- The lift cylinder of a model crane swings on this pin at the foot of the column.
- Datum: middle of the column.
- Column: two plates 1.5 mm thick, 19.6 mm over their outer faces, each with a reamed 4.00 mm hole.
- Cylinder end: 16 mm wide, centred between the plates, with a 4.05 mm bore.
- Load: 370 N across the pin at the oil relief pressure, shared by both column plates; a slow swing of a few degrees.
- It must come out with a hand tool so that a dealer can change the cylinder, and must not wander sideways in use.
- Indoors, slightly oily; the ends are visible.
- 100 a year.

Bending decides here, because the cylinder's eye fills most of the span. With supports 18.1 mm apart and the load spread over 16 mm, the middle sees about 370 x 2.5 = 930 N mm. In a 3.96 mm pin that is about 150 MPa, which stainless 303 bears. It also stays bright without paint.

The diameter leaves 0.04 mm of play in the plates. The pin is turned, then ground centreless for a smooth running surface.

It is exactly as long as the column is wide, 19.6 mm. Each end has an M2.5 thread, 6 mm deep, for a button screw whose 4.7 mm head overlaps the hole. So the pin can't wander, and taking out one screw lets it be pushed through.

The threads reach past the plates' inner faces. There 7.4 mm² is left, and double shear is 370 / 14.8 = 25 MPa.

The part in build123d (millimetres):

```python
"""Column pin."""

import math
from build123d import *

PITCH = {1.6: 0.35, 2: 0.4, 2.5: 0.45, 3: 0.5, 4: 0.7}
RUN = 0.04  # play of a running fit, off the shaft
COLUMN_W = 19.6
PIN_D = 4
PIN_THREAD = 2.5
PIN_TAP = 6
DOWN = (Align.CENTER, Align.CENTER, Align.MAX)


def outline(points):
    """A polygon; a third number rounds that corner."""
    corners = [Vector(p[0], p[1]) for p in points]
    edges, ends = [], []
    for k, p in enumerate(points):
        here = corners[k]
        back, on = (corners[k - 1] - here).normalized(), (corners[(k + 1) % len(points)] - here).normalized()
        radius, half = p[2] if len(p) > 2 else 0, math.radians(back.get_angle(on)) / 2
        ends.append((here + back * radius / math.tan(half), here + on * radius / math.tan(half)))
        if radius:
            edges.append(Edge.make_three_point_arc(ends[-1][0], here + (back + on).normalized() * (radius / math.sin(half) - radius), ends[-1][1]))
    return face_of(edges + [Edge.make_line(ends[k - 1][1], ends[k][0]) for k in range(len(ends)) if (ends[k - 1][1] - ends[k][0]).length > 1e-6])


def face_of(edges):
    face = Face(Wire.combine(edges)[0])
    return face if face.normal_at().Z > 0 else -face


def turned(*points):
    """The half section of a turned piece from (diameter, z); a third number chamfers that corner."""
    corners, half = [Vector(p[0] / 2, p[1]) for p in points], []
    for k, p in enumerate(points):
        sides = (corners[k - 1], corners[(k + 1) % len(points)])
        half += [corners[k] + (side - corners[k]).normalized() * p[2] for side in sides] if len(p) > 2 else [corners[k]]
    return Plane.XZ * outline([(p.X, p.Y) for p in half])


def blind(d, depth):
    """A tapped blind hole down from z = 0: the thread, then the core for the tap's lead."""
    with BuildPart() as hole:
        Cylinder(d / 2, depth, align=DOWN)
        Cylinder((d - PITCH[d]) / 2, depth + 1.6 * PITCH[d], align=DOWN)
    return hole.part


length = COLUMN_W

d = PIN_D - RUN
with BuildPart() as pin:
    revolve(turned((0, -length / 2), (d, -length / 2, 0.2), (d, length / 2, 0.2), (0, length / 2)))
    with Locations((0, 0, length / 2), Location((0, 0, -length / 2), (180, 0, 0))):
        add(blind(PIN_THREAD, PIN_TAP), mode=Mode.SUBTRACT)

result = pin.part
```
